- Sits on the outer end of a toothed-belt pulley on a servo motor. It keeps the belt from running off and holds the pulley on the shaft.
- Pulley: 46.6 mm across its teeth. Its end face stands 0.5 mm beyond the shaft's end.
- Belt: its back runs at 25 mm radius.
- Shaft: 14 or 19 mm diameter, with an M5 thread in its end.
- Room: at the tightest place a cover lies 6.5 mm from the pulley's end face, screw head included.
- It turns at about 3,000 rpm. The belt only brushes it.
- 1,200 a year.

Two jobs fall to one disc: a rim that stands above the belt, and a washer for the shaft's end screw. At 52 mm across it rises 1 mm above the belt's back, enough to turn the belt's edge inward.

The cover leaves 6.5 mm. With 2 mm of sheet and a low M5 button head of 2.75 mm, 1.75 mm stays free. The only hole is 5.5 mm, in the middle, and the same disc fits both shaft sizes because it rests on the pulley's face.

It is laser cut from DC01 sheet and zinc-plated. A blanking tool would also make it, but 1,200 simple discs a year nest well among other sheet parts and need no tool.

The belt's edge brushes over the rim where it runs on and off the pulley; a square rim, sharp or burred from the laser, would fray the belt. Both edges of the rim are therefore chamfered by 0.5 mm on a lathe, ahead of plating, so that the disc fits either way round. That leaves 0.5 mm of flat face above the belt's back.

CAD program (OpenSCAD, mm):

```openscad
// Pulley flange.

$fn = 96;

LEAD = 0.5;
END_SCREW_CLEAR = 5.5;  // clearance hole of the M5 end screw
FLANGE_DISC = [52, 2];  // diameter, thickness
eps = 0.01;

module chamfered_disc(d, thick, lead) {
    r = d / 2;
    rotate_extrude()
        polygon([
            [0, 0],
            [r - lead, 0],
            [r, lead],
            [r, thick - lead],
            [r - lead, thick],
            [0, thick]
        ]);
}

difference() {
    // both edges of the rim, as the belt brushes over it
    chamfered_disc(FLANGE_DISC[0], FLANGE_DISC[1], LEAD);
    translate([0, 0, -eps])
        cylinder(d = END_SCREW_CLEAR, h = FLANGE_DISC[1] + 2 * eps);
}
```
